- Holds two angular contact bearings down in their housing, at the top of a palletizing robot's lifting screw.
- Datum: the housing's upper rim, 96 mm across, with four clear holes for M6 on an 84 mm circle; their threads lie in the plate below.
- The bearings' outer rings, 52 mm in diameter, end 17 mm below the rim. The cap must press on them and touch nothing that turns.
- Turning parts inside: a locknut of 38 mm and a pulley hub of 40 mm.
- The pulley's toothed rim, 111 mm across, turns 15 mm above the housing's rim, and everything fixed has to stay under it.
- If the carriage is driven onto its lower stops, the screw pushes up with as much as 6 kN.
- Quantity: 20 a year.

Clamping the rings matters more than closing the housing, so the nose is made slightly too long. It is turned to 18 mm, and at assembly its end is faced back to the measured depth plus 0.2 mm: 17.2 mm against a nominal depth of 17 mm. The flange therefore stands 0.2 mm off the rim, and the screws' force goes into the bearings. A nose turned straight to 17.2 mm would do that only for bearings of full width: each may be 0.12 mm narrower than its nominal 15 mm, which lowers the rings by 0.24 mm, and such a nose would end 0.04 mm short of them and clamp nothing. The spare 0.8 mm is only 50.8 mm across, so that the lead-in behind it is still there after facing.

All the working faces are round, so the cap is turned from C45 and blackened; four 6.6 mm holes are drilled in a jig. The nose is 51.8 mm outside, which slips into the 52 mm bore, and 45 mm inside. That leaves 2.5 mm round the pulley hub and 3.5 mm round the locknut. Its end face of about 436 mm² carries 6 kN at 14 MPa.

The flange is 96 mm across, like the housing, and 5 mm thick. With the gap and a 6 mm screw head it ends 11.2 mm above the rim, 3.8 mm below the turning pulley.

The part in build123d (millimetres):

```python
"""Bearing cap, nose down; z = 0 is the flange's underside, 0.2 mm above the housing's rim."""

from math import cos, radians, sin
from types import SimpleNamespace as Sizes
from build123d import *

CLEAR = {4: 4.5, 5: 5.5, 6: 6.6, 8: 9, 10: 11, 12: 13.5}
LEAD_IN = 0.5
bearing = Sizes(bore=25, d=52, w=15, inner=33.6, shoulder=45, journal=25.01)  # 6205 and 7205 on k5 journals


def ring(d, count, start=0):
    """Spots on a bolt circle."""
    return [(d / 2 * cos(a), d / 2 * sin(a)) for a in (radians(start + 360 * k / count) for k in range(count))]


column_top = 2675
screw_z1 = 2656
housing_flange, housing_spots = 96, ring(84, 4, 45)
top_flange_t = 8
cap_t = 5
cap_gap = 0.2  # under the cap's flange, so that its nose clamps the outer rings
nose_spare = 0.8  # faced off at assembly, down to the measured depth plus the gap
head_t = 20
head_top = column_top + head_t
WAYS = {"+z": (0, 0, 1), "-z": (0, 0, -1), "+x": (1, 0, 0), "-x": (-1, 0, 0), "+y": (0, 1, 0), "-y": (0, -1, 0)}
ACROSS = {"+z": "+x", "-z": "+x", "+x": "+y", "-x": "-y", "+y": "-x", "-y": "+x"}
CUT = Mode.SUBTRACT


def at(x=0, y=0, z=0, way="+z", turn=0):
    """A place whose z points that way; on an upright face its y points up."""
    return Plane((x, y, z), WAYS[ACROSS[way]], WAYS[way]).location * Rot(0, 0, turn)


def holes(spots, d, depth, face=None):
    """Holes from a face inward; without a face, through a plate of that depth."""
    with Locations(face or at(z=depth)), Locations(*spots):
        Cylinder(d / 2, depth, align=(Align.CENTER, Align.CENTER, Align.MAX), mode=CUT)


def half_section(outline):
    """The sketch of a turned piece from (radius, z) corners."""
    with BuildSketch(Plane.XZ, mode=Mode.PRIVATE) as section:
        Polygon(*outline, align=None)
    return section.sketch


top_seat = screw_z1 - head_top
cap_nose = top_seat + 2 * bearing.w - top_flange_t - cap_gap
bearing_cap_outline = [(bearing.shoulder / 2, cap_nose - nose_spare), (25.4, cap_nose - nose_spare), (25.4, cap_nose), (25.9, cap_nose + LEAD_IN), (25.9, 0), (housing_flange / 2, 0), (housing_flange / 2, cap_t), (bearing.shoulder / 2, cap_t)]

with BuildPart() as cap:
    revolve(half_section(bearing_cap_outline))
    holes(housing_spots, CLEAR[6], cap_t)

result = cap.part
```
